- Joins a small gearmotor's shaft to a wheel, and carries the wheel.
- Datum: the gearbox's face, distances outward along the shaft.
- Shaft: 4 mm diameter, 12 mm long, 3.5 mm over a flat that runs from 3.5 mm to the end. A retaining ring round it ends at 3.0 mm.
- Wheel hub: hexagon socket, 12.3 mm across flats, from 18 to 24 mm. Its floor is 6.5 mm thick with a 4.5 mm hole; an M4 × 14 screw comes in from outside over a 1 mm washer.
- Torque up to 0.41 N·m, reversing many times a second.
- Radial load 54 N in a bad landing, at 16 mm.
- The wheel comes off often and the shaft joint seldom.
- Needed: ten a year.

The hub wants a 12 mm hexagon, and brass bar comes in that section, so I leave the bar's own flats for 8 mm and turn the rest down to an 11 mm barrel. Free-cutting brass drills and taps cleanly in such small holes.

The coupler is 20 mm long: it starts at 4 mm, clear of the retaining ring by 1 mm, and ends against the socket's floor at 24 mm. A reamed 4 mm bore takes 8 mm of shaft. An M3 set screw bears on the flat, so reversing torque meets a shape and not friction alone. A 4 mm long screw then ends flush with the barrel.

The outer end is tapped M4 for 9 mm; the wheel screw reaches 6.5 mm into it. A 1 mm chamfer on the hexagon's corners guides it into the hub. The set screw's hole is drilled in a jig after the two turning set-ups.

The part in CadQuery (millimetres):

```python
"""Coupler; z = 0 is its inner end, 4 mm out from the gearbox's face, and z runs outward along the shaft."""

import math
import cadquery as cq

HEX_AF = 12
LEAD_IN = 0.4
SHAFT_D = 4
COUPLER_L = 20
COUPLER_D = 11
COUPLER_HEX_L = 8
COUPLER_CHAMFER = 1
COUPLER_BORE_L, COUPLER_THREAD_L, SET_SCREW_AT, TAP_DRILL = 8.5, 9, 4.5, {3: 2.5, 4: 3.3}
COUPLER_DRILL, COUPLER_DRILL_L = 3.8, 9.2  # ahead of the reamer


def drilled(d, depth):
    """A blind hole down from z = 0, with the point of a 118 degree drill."""
    return (
        cq.Workplane("XZ")
        .polyline([(0, 0), (0, -depth - d / 2 / math.tan(math.radians(59))), (d / 2, -depth), (d / 2, 0)])
        .close()
        .revolve(360, (0, 0, 0), (0, 1, 0))
    )


barrel, corner = COUPLER_L - COUPLER_HEX_L, HEX_AF / math.sqrt(3)
bore, core = SHAFT_D / 2, TAP_DRILL[4] / 2
profile = [
    (bore + LEAD_IN, 0),
    (COUPLER_D / 2 - LEAD_IN, 0),
    (COUPLER_D / 2, LEAD_IN),
    (COUPLER_D / 2, barrel),
    (corner + 1, barrel),
    (corner + 1, COUPLER_L - COUPLER_CHAMFER - 1),
    (corner - COUPLER_CHAMFER, COUPLER_L),
    (2 + LEAD_IN, COUPLER_L),
    (2, COUPLER_L - LEAD_IN),
    (2, COUPLER_L - COUPLER_THREAD_L),
    (core, COUPLER_L - COUPLER_THREAD_L),
    (core, COUPLER_BORE_L),
    (bore, COUPLER_BORE_L),
    (bore, LEAD_IN),
]
hexagon = cq.Workplane("XY").polygon(6, 2 * corner).extrude(COUPLER_L)
set_screw = cq.Workplane("XZ", origin=(0, 0, SET_SCREW_AT)).circle(3 / 2).extrude(-COUPLER_D)

coupler = (
    cq.Workplane("XZ")
    .polyline(profile)
    .close()
    .revolve(360, (0, 0, 0), (0, 1, 0))
    .intersect(hexagon)
    .cut(drilled(COUPLER_DRILL, COUPLER_DRILL_L).rotate((0, 0, 0), (1, 0, 0), 180))
    .cut(set_screw)
)

result = coupler
```
